This seal keeps dust and oil mist out of a small sensor box, between a cast cup and a flat lid.
- The cup's rim has a recess 1.3 deep for the seal, 57.8 x 52.8 in outline, cut in at each corner to pass 2.1 from the screw's centre. Screws stand on a 50 x 45 rectangle.
- Outside the recess a lip meets the lid and stops the squeeze. Inside, the recess is open to the box's cavity: its floor is only 1.4 wide all round.
- The lid's screw holes, 3.4 across, are not sealed from above.
- The lid has a cable channel that begins 25.5 from the cup's middle on one long axis.
- Small screws close the box, so the seal must be soft. It has to stay in place while the box is turned over.
- 2,000 boxes a year, one seal each.

Four M3 screws can't squeeze solid rubber evenly round a rim, so I choose closed-cell foam of nitrile rubber with an adhesive face, cut in one stroke of a steel-rule die. The common EPDM foam would swell in the oil mist.

The sheet is 2 thick. When the lip meets the lid 1.3 is left, a squeeze of 35 %, enough to follow small errors in the rim.

The outline is the recess less 0.1 all round, and it passes inside the screws, so their unsealed holes stay outside. The strip is 3 wide, although the floor under it is only 1.4. A strip as narrow as the floor would stretch and twist when it is laid. The inner part hangs over the cavity and does no sealing; about 1.3 mm does. The strip's inner edge, 25.8 from the middle, still passes the end of the cable channel.

Corners are rounded, 1 outside and 0.5 in the window, so the foam doesn't tear there.

CAD program (CadQuery, mm):

```python
"""Gasket. It passes inside the corner screws, so that their holes stay outside the seal."""

import math
import cadquery as cq

CORNER_X, CORNER_Y = 50, 45
GASKET_W, GASKET_T, GASKET_BLEND, WINDOW_BLEND, GASKET_PLAY = 3, 2, 1, 0.5, 0.1
STOP_W = 1.1
STOP_R = 2.1
CUP_W = 60
CUP_L = 55
CUP_R = 5
CORNERS = [(i * CORNER_X / 2, j * CORNER_Y / 2) for i, j in ((-1, -1), (1, -1), (1, 1), (-1, 1))]


def corner_fields(r):
    """The box's four corners, each reaching r inward of its screw."""
    return (
        cq.Workplane("XY")
        .pushPoints([(x + math.copysign(CUP_R, x), y + math.copysign(CUP_R, y)) for x, y in CORNERS])
        .rect(2 * (CUP_R + r), 2 * (CUP_R + r))
        .extrude(GASKET_T)
        .edges("|Z")
        .fillet(r)
    )


def seat_edge(inset, blend=GASKET_BLEND):
    """The body within the outline of the gasket's seat, or within a line so far inside it."""
    notches, x, y = corner_fields(STOP_R + inset), CUP_W / 2 - STOP_W - inset, CUP_L / 2 - STOP_W - inset
    return (
        cq.Workplane("XY")
        .rect(2 * x, 2 * y)
        .extrude(GASKET_T)
        .cut(notches)
        .edges("|Z")
        .filter(lambda e: abs(e.Center().x) > x - 1e-4 or abs(e.Center().y) > y - 1e-4)
        .fillet(blend)
    )


outline, window = seat_edge(GASKET_PLAY), seat_edge(GASKET_PLAY + GASKET_W, WINDOW_BLEND)

result = outline.cut(window)
```
